A rod pulls on the crosshead that shuts an underwater gripper's jaws. A countersunk M5 × 30 screw in the rod's end holds the crosshead on, and this part lies between the two.

- Crosshead: hard-anodised aluminium, with a flat end 11 × 15.6 mm and a 5.5 mm hole in its middle.
- Screw: stainless steel, 90° head, 11.2 mm across and 3.1 high.
- Pull: 2950 N at peak, each time the jaws grip hard.
- Room: 16 mm between the moving links on either side, 8 mm outward from the crosshead's end.
- Always in sea water and silt; removed whenever the hand is changed.
- 120 a year.

The crosshead is softer than the screw, and a countersunk head would wedge its thin end apart. This washer takes the cone and presses on the aluminium with a flat face.

It is 13.5 mm across, which leaves more than 1 mm to the links on each side. It overhangs the crosshead's 11 mm width a little; about 92 mm² bear, so the peak pull gives 2950 / 92 = 32 MPa, besides the screw's preload.

At 3.4 mm thick it takes in the whole 3.1 mm head, so nothing stands up to catch line or debris. Below the 90° countersink 0.55 mm remain: 0.37 mm of the 5.5 mm bore and a 0.18 mm chamfer.

It is turned from 316 bar, the same family as the screw, so the two can sit together in sea water. But stainless steel galls on its own kind when it is tightened again and again, and bare aluminium corrodes where it touches stainless steel in sea water. So the cone and the flat face get an insulating PTFE paste each time the washer is fitted, and the crosshead's end keeps its anodising.

CAD program (build123d, mm):

```python
"""Rod washer."""

import math
from build123d import *

CHAMFER = 0.4
ROD_WASHER = (13.5, 3.4)


def steps(z, *rows):
    """(diameter, up to z) rows from z on, as (radius, z) points. A pair of diameters makes a cone."""
    points = []
    for d, end in rows:
        first, last = d if isinstance(d, tuple) else (d, d)
        points += [p for p in ((first / 2, z), (last / 2, end)) if not points or math.dist(p, points[-1]) > 1e-6]
        z = end
    return points


def broken(points, way, most=CHAMFER):
    """An outside (way 1) or a bore (way -1) with a chamfer on each edge that leads in from either end."""
    line = [(-1000, points[0][1]), *((way * r, z) for r, z in points), (-1000, points[-1][1])]
    out = []
    for k, (s, z) in enumerate(line[1:-1], 1):
        corner = [(s, z)]
        for side, passed in ((-1, line[:k]), (1, line[k + 1:])):
            (s0, z0), (s1, z1) = line[k + side], line[k - side]
            if s and abs(z0 - z) < 1e-6 and s > max(p[0] for p in passed) + 0.1 and abs(z1 - z) > 0.1 + 4 * abs(s1 - s):
                c = min(most, (s - s0) * 0.6, abs(z1 - z) / 3)
                corner = [(s - c, z), (s + (s1 - s) * c / abs(z1 - z), z - side * c)][::-side]
        out += corner
    return [(way * s, z) for s, z in out]


def section(outside, inside=None, most=CHAMFER):
    """Half the section of a turned piece. Without an outside, the room of a bore."""
    outer = broken(outside, 1, most) if outside else [p for p in broken(inside, -1) if p[0]]
    inner = broken(inside, -1, most) if outside and inside else [(0, outer[0][1]), (0, outer[-1][1])]
    with BuildSketch(Plane.XZ) as half:
        with BuildLine():
            Polyline(*outer, *inner[::-1], close=True)
        make_face()
    return half.sketch


def turned(outside, inside=None):
    with BuildPart() as piece:
        revolve(section(outside, inside), Axis.Z)
    return piece.part


def rod_washer_outline():
    d, thick = ROD_WASHER
    head = SCREW_HEADS["ISO10642"][5][0]
    return steps(0, (d, thick)), steps(0, (5.5, thick - (head - 5.5) / 2), ((5.5, head), thick))


SCREW_HEADS = {"ISO4762": {2.5: (4.5, 2.5, 2), 3: (5.5, 3, 2.5), 5: (8.5, 5, 4)}, "ISO7380": {2.5: (4.7, 1.4, 1.5), 3: (5.7, 1.65, 2), 4: (7.6, 2.2, 2.5)}, "ISO10642": {4: (8.96, 2.48, 2.5), 5: (11.2, 3.1, 3)}}

result = turned(*rod_washer_outline())
```
